In a robot arm a connecting link runs from a crank at the shoulder to a lever at the elbow, parallel to the arm. Depth is measured from the levers' flat face.

- Two 40 mm pins, 890 mm apart; on each a sealed spherical roller bearing 40 × 80 × 28, at depth 15.5 to 43.5.
- Round each pin a 116 mm boss stands 10 proud of the lever, with a 2 mm thrust washer on it.
- The arm's cheeks are at depth 56. Farther than 180 mm behind the pins neither lever nor cheek is in the way. But the balancer's spring can, 140 mm across, swings there, from depth 67 on, and the bracket that carries its foot stands there from depth 65.5 on.
- Two end stops on the arm's cheek, 44 mm across, stand at depth 16 to 56. The 120 mm round of each eye runs up against one of them just past the end of travel.
- With the linkage folded, the pin line runs 97 mm behind the arm's centreline; the arm reaches back about 100. The link should not pass beside the arm, and open room behind it is welcome.
- 64 kN push and pull at peak.
- Too long for the mill: light cuts only.
- 300 a year.

A straight link would run beside the arm when folded, so this one is a C, bowed behind it. The bow sets the stress: its middle is about 356 mm off the pin line, and 64 kN there on a section 66 × 103 mm gives 205 MPa with the direct pull, before rounded edges and curvature. The corners are higher, an estimated 265, so the inner ones have a 130 mm radius. Ductile iron yields at 320; grey iron would not do. But the load reverses, and for ever this iron endures only about 220 MPa as a smooth bar, and about 130 with notches or a cast skin. So the link bears 64 kN as a rare peak, not in every cycle: the drive must keep what comes every cycle under 21 kN, which gives 87 at the corners, a margin of 1.5.

Thickness follows the room. At the hooks it is 48 mm, 3 mm clear of the levers and 5 of the arm's cheeks; behind the levers' reach it swells to 66. That takes it to depth 60, 7 mm clear of the balancer's can and 5.5 of its bracket, so it can't grow much thicker.

Each eye has 20 mm of wall round its 80 mm bearing, which goes in from the arm's side against a 3.5 mm shoulder and is held by a circlip. A 136 mm recess on the other side clears the lever's boss.

It is sand cast. Apart from the eyes, only four 9 mm holes in the hooks are machined; they clamp it down for those light cuts. Were the eyes cast solid, some 2 kg of iron would have to be cut out of each, which is slow work in light cuts. So each eye has a 66 mm core, and its recess is cast 6 mm deep: 3 to 7 mm is left to cut, some 0.6 kg.

The model, in CadQuery:

```python
"""Rod."""

import math
import cadquery as cq


def polar(radius, angle, centre=(0, 0)):
    return centre[0] + radius * math.cos(math.radians(angle)), centre[1] + radius * math.sin(math.radians(angle))


LOWER_L = 890
DRAFT, LEAD_IN = 1.5, 0.8
BALLS = {"22208": (40, 80, 28)}
ROD_MID, ROD_T, ROD_EYE, ROD_EDGE = -155, 48, 60, 6
BOW_T, BOW_RAMP = 66, (-180, -235)  # it is solid, and swells where it has left the levers' sweep
ROD_CORNER, ROD_THROAT, ROD_KNEE = 75, 130, 60
ROD_RECESS = [(-160, 705, 7), (-75, 722, 7)]
WASHER_T = 2
ROD_OUTER = [(-55, -148), (-288, -145), (-408, 319), (-330, 747), (-62, 812)]  # knee, corner, bow, corner, knee
ROD_INNER = [(-40, 708), (-268, 637), (-305, 319), (-233, -29), (-104, -36)]
LEVER_FACE = -138  # of the levers' bosses; like ROD_MID it counts from a plane 128 mm from the levers' flat face, on the side away from the arm
EYE_NEAR = LEVER_FACE - WASHER_T
ROD_BEARING_Z = EYE_NEAR - 3.5  # the shoulder of eye and pin


def touch(eye, point, side):
    """Where the straight from a point meets an eye."""
    return polar(ROD_EYE, math.degrees(math.atan2(point[1] - eye[1], point[0] - eye[0]) + side * math.acos(ROD_EYE / math.dist(eye, point))), eye)


def rod_outline():
    """The rod's face at its middle plane, with its corners rounded."""
    top = (0, LOWER_L)
    ends = touch((0, 0), ROD_OUTER[0], 1), touch(top, ROD_OUTER[-1], -1), touch(top, ROD_INNER[0], 1), touch((0, 0), ROD_INNER[-1], -1)
    wire = (
        cq.Workplane("XY")
        .moveTo(*ends[0])
        .threePointArc(polar(ROD_EYE, 50), ends[3])
        .lineTo(*ROD_INNER[4])
        .lineTo(*ROD_INNER[3])
        .threePointArc(ROD_INNER[2], ROD_INNER[1])
        .lineTo(*ROD_INNER[0])
        .lineTo(*ends[2])
        .threePointArc(polar(ROD_EYE, 50, top), ends[1])
        .lineTo(*ROD_OUTER[4])
        .lineTo(*ROD_OUTER[3])
        .threePointArc(ROD_OUTER[2], ROD_OUTER[1])
        .lineTo(*ROD_OUTER[0])
        .close()
        .val()
    )
    face = cq.Face.makeFromWires(wire)
    for corners, radius in ((ROD_OUTER[1::2], ROD_CORNER), (ROD_INNER[1::2], ROD_THROAT), (ROD_OUTER[::4] + ROD_INNER[::4], ROD_KNEE)):
        face = face.fillet2D(radius, [v for v in face.Vertices() if any(math.dist((v.X, v.Y), corner) < 0.01 for corner in corners)])
    return face


def make_rod():
    """From its lower pin, about its middle plane, which lies at depth 27; z points to the levers, y to the upper pin, and the bow lies toward -x."""
    upper = cq.Workplane(obj=cq.Solid.extrudeLinear(rod_outline(), cq.Vector(0, 0, BOW_T / 2 + 1), DRAFT))
    rod = upper.union(upper.mirror("XY"))

    half = [(2 * ROD_EYE, ROD_T / 2), (BOW_RAMP[0], ROD_T / 2), (BOW_RAMP[1], BOW_T / 2), (ROD_OUTER[2][0] - ROD_EYE, BOW_T / 2)]
    edge_on = (
        cq.Sketch()
        .polygon([*half, *((x, -z) for x, z in half[::-1]), half[0]])
        .vertices("not(<X or >X)")
        .fillet(ROD_THROAT)
    )
    rod = rod.intersect(cq.Workplane("XZ").placeSketch(edge_on).extrude(2 * LOWER_L, both=True))
    rod = (
        rod.faces()
        .filter(lambda f: abs(f.normalAt().z) < 0.1)
        .edges()
        .filter(lambda e: all(abs(v.Z) > 1 for v in e.Vertices()))
        .fillet(ROD_EDGE)
    )

    (x0, y0, r), (x1, y1, _) = ROD_RECESS
    recess = (
        cq.Workplane(cq.Plane(origin=((x0 + x1) / 2, (y0 + y1) / 2, ROD_T / 2 + 1), xDir=(x1 - x0, y1 - y0, 0), normal=(0, 0, -1)))
        .slot2D(math.dist((x0, y0), (x1, y1)) + 2 * r, 2 * r)
        .extrude(4, taper=5)
        .faces("<Z")
        .edges()
        .fillet(2)
    )
    rod = rod.cut(recess)

    # each eye: the bearing's seat with its lead-in and groove, the shoulder's bore, and the recess
    _, od, width = BALLS["22208"]
    back, shoulder, floor = -ROD_T / 2, ROD_BEARING_Z - ROD_MID, EYE_NEAR - ROD_MID
    groove = shoulder - width
    eye = (
        cq.Workplane("XZ")
        .polyline([
            (0, back),
            (od / 2 + LEAD_IN, back),
            (od / 2, back + LEAD_IN),
            (od / 2, groove - 2.65),
            (83.5 / 2, groove - 2.65),
            (83.5 / 2, groove),
            (od / 2, groove),
            (od / 2, shoulder),
            (73 / 2, shoulder),
            (73 / 2, floor),
            (ROD_EYE + 8, floor),
            (ROD_EYE + 8, ROD_T / 2 + 6),
            (0, ROD_T / 2 + 6),
        ])
        .close()
        .revolve(360, (0, 0, 0), (0, 1, 0))
    )
    rod = rod.cut(eye).cut(eye.translate((0, LOWER_L, 0)))

    # for the screws that hold a wide casting on the mill's plate
    clamps = (
        cq.Workplane("XY")
        .pushPoints([(-52, -58), (-82, -91), (-26, 814), (-52, 772)])
        .circle(9 / 2)
        .extrude(ROD_T, both=True)
    )
    return rod.cut(clamps)


result = make_rod()
```
